Lower half of the gear case that drives a robot vacuum's left side brush. Origin: the brush axis at the split plane, z up.

**Inside:** a worm wheel 23.5 mm across and 3.6 mm wide, centred on the split, on a vertical 6 mm shaft. The shaft runs in a sintered bush, 8 mm outside and 4 long, whose upper end is at z −2.5. The motor lies along x at y −14.25: 20.1 mm across, 15.1 over its flats (top and bottom), front at x −13, 25 long, with a 6.1 mm front boss. Its shaft carries a worm 7 mm across, from x −5 to 5. Its two leads leave at the rear.

**Below:** the chassis floor at z −9.5, with a 9.6 mm hole for the shaft. A felt washer seals at z −11.5. Screw bosses for 2.2 mm screws stand at (3, 17), (12, −14) and (−47.5, −14.25), tops at z −2.

The upper half must line up and stay shut until the screws go in. Torque at the brush peaks at 0.045 N·m. The case holds grease and sits in dust. 60,000 a year.

Forces are low: 0.045 N·m on a pitch radius of 11.25 mm is 4 N at the teeth. Moulded ABS with 1.6 mm walls is ample.

Height is what's scarce. The case is 9.2 mm deep, 0.3 mm short of the chassis floor, and 7.6 mm deep inside. The motor fits only because its flats, 7.55 mm from its axis, face up and down. A front wall with a half-round seat for the motor's boss and a rear rib, each 1.4 mm thick, hold it endwise. Two notches in the tail let the leads out.

The gear room has a radius of 12.5 mm, 0.75 more than the wheel. A boss in its floor takes the bush as a press fit, with a chamfer to start it. A 9 mm neck runs on down through the chassis to z −11.5 and meets the felt.

Three ears, 2 mm thick, lie on the bosses. Two 2 mm pegs stand up from the flange. They line up the other half and hold it by a light press, so the drive can be built aside and handled before it is screwed down.

The model, in CadQuery:

```python
"""Left lower brush case."""

import cadquery as cq

SIDES = (1, -1)
WALL = 2  # ears and flange
THIN = 1.6  # walls and floor of the case
DRAFT = 1
RIB_DRAFT = 0.5
LEAD_IN = 0.3  # chamfer at the mouth of each seat
SMALL_CLEAR = 2.4
MODULE = 0.5
WORM_D = 6
WORM_L = 10
BRUSH_TEETH = 45
BRUSH_BUSH = (6, 8, 4)
BUSH_FIT = 0.06
BRUSH_CASE_Z, BRUSH_CASE_DEPTH = 27.5, 9.2
BRUSH_WORM_Y = -(MODULE * BRUSH_TEETH + WORM_D) / 2
BRUSH_MOTOR = {"d": 20.1, "body": 25, "boss": 6.1}
BRUSH_MOTOR_X, BRUSH_TAIL_X, BRUSH_ROOM_R = -13, -43.6, 12.5
BRUSH_BUSH_Z = 2.5
BRUSH_EARS = [(3, 17), (12, -14), (BRUSH_TAIL_X - 3.9, BRUSH_WORM_Y)]
BRUSH_PEGS, PEG_D = [(-16, -0.3), (12, -18.5)], 2  # they line up the halves and keep them shut
DISH_Z = 16
BRUSH_SHAFT_D = 6


def block(x0, x1, y0, y1, z0, z1, r=0, angle=DRAFT):
    """The outline stands at z0 and narrows toward z1."""
    base = cq.Workplane(cq.Plane(((x0 + x1) / 2, (y0 + y1) / 2, z0), (1, 0, 0), (0, 0, z1 - z0)))
    size = abs(x1 - x0), abs(y1 - y0)
    if r:
        outline = base.sketch().rect(*size).vertices().fillet(r).finalize()
    else:
        outline = base.rect(*size)
    return outline.extrude(abs(z1 - z0), taper=angle)


def drafted_disc(d, z0, z1, angle):
    """The disc stands at z0 and narrows toward z1; a negative angle widens it."""
    base = cq.Workplane(cq.Plane((0, 0, z0), (1, 0, 0), (0, 0, z1 - z0)))
    return base.circle(d / 2).extrude(abs(z1 - z0), taper=angle)


def post(d, z0, z1):
    """A round boss, d across at its free end z1 and wider toward its root z0."""
    return drafted_disc(d, z1, z0, -RIB_DRAFT)


def rod(d, x0, x1, y):
    """A round bar along x, on the split plane."""
    return cq.Workplane("YZ", origin=(x0, y, 0)).circle(d / 2).extrude(x1 - x0)


def brush_case_body(by, depth):
    half = BRUSH_MOTOR["d"] / 2 + 0.1
    return (
        drafted_disc(2 * (BRUSH_ROOM_R + by), 0, depth, DRAFT)
        .union(block(BRUSH_TAIL_X + THIN - by, BRUSH_MOTOR_X + 1 + by, BRUSH_WORM_Y - half - by, BRUSH_WORM_Y + half + by, 0, depth, 0.5 + by))
        .union(block(BRUSH_MOTOR_X, WORM_L / 2 + 1 + by, BRUSH_WORM_Y - 4.5 - by, BRUSH_WORM_Y + 9, 0, depth, 0.5 + by))
    )


def brush_case_lower():
    """The lower half of a brush gear case, split on z = 0 and drawn toward +z."""
    room, half = BRUSH_CASE_DEPTH - THIN, BRUSH_MOTOR["d"] / 2
    motor_rear = BRUSH_MOTOR_X - BRUSH_MOTOR["body"]

    case = brush_case_body(THIN, BRUSH_CASE_DEPTH)
    case = case.union(cq.Workplane().pushPoints(BRUSH_EARS).circle(3.5).extrude(WALL))
    case = case.union(cq.Workplane().pushPoints(BRUSH_PEGS).circle(2.7).extrude(WALL))
    for (x, y), toward in zip(BRUSH_EARS, (260, 180, 0)):  # webs of the ears
        web = block(0, 5, -3.2, 3.2, 0, WALL, angle=0)
        case = case.union(web.rotate((0, 0, 0), (0, 0, 1), toward).translate((x, y, 0)))
    case = case.union(block(0, BRUSH_PEGS[1][0], BRUSH_PEGS[1][1] - 1.6, BRUSH_EARS[1][1], 0, WALL, angle=0))
    case = case.cut(brush_case_body(0, room))

    # walls at the front and the rear of the motor
    case = case.union(block(BRUSH_MOTOR_X, BRUSH_MOTOR_X + 1.4, BRUSH_WORM_Y - half - 1, BRUSH_WORM_Y + half + 0.8, room + 0.5, 0, angle=RIB_DRAFT))
    case = case.cut(rod(BRUSH_MOTOR["boss"] + 0.1, BRUSH_MOTOR_X - 1, BRUSH_MOTOR_X + 2, BRUSH_WORM_Y))
    case = case.union(block(motor_rear - 1.45, motor_rear - 0.05, BRUSH_WORM_Y - half - 1, BRUSH_WORM_Y + half + 1, room + 0.5, 3.4, angle=RIB_DRAFT))
    for side in SIDES:  # notches for the leads
        case = case.cut(rod(3.4, BRUSH_TAIL_X - 2.4, BRUSH_TAIL_X + 2.4, BRUSH_WORM_Y + side * BRUSH_MOTOR["d"] / 3))

    case = case.union(post(BRUSH_BUSH[1] + 3.2, room + 0.5, BRUSH_BUSH_Z))  # seat of the bush
    case = case.union(post(9, room + 0.5, BRUSH_CASE_Z - DISH_Z))
    case = case.cut(drafted_disc(BRUSH_SHAFT_D + 0.5, 0, BRUSH_CASE_Z, RIB_DRAFT))
    bush_r, bush_end = (BRUSH_BUSH[1] - BUSH_FIT) / 2, BRUSH_BUSH_Z + BRUSH_BUSH[2]
    bush = (
        cq.Workplane("XZ")
        .polyline([
            (0, BRUSH_BUSH_Z - 0.1),
            (bush_r + LEAD_IN + 0.1, BRUSH_BUSH_Z - 0.1),
            (bush_r, BRUSH_BUSH_Z + LEAD_IN),
            (bush_r, bush_end),
            (0, bush_end),
        ])
        .close()
        .revolve(360, (0, 0, 0), (0, 1, 0))
    )
    case = case.cut(bush)

    pegs = (
        cq.Workplane()
        .pushPoints(BRUSH_PEGS)
        .circle(PEG_D / 2)
        .extrude(0.1 - WALL)
        .faces("<Z")
        .edges()
        .chamfer(0.2)
    )
    case = case.union(pegs)
    return case.cut(cq.Workplane(origin=(0, 0, -1)).pushPoints(BRUSH_EARS).circle(SMALL_CLEAR / 2).extrude(4))


result = brush_case_lower().mirror("XY")
```
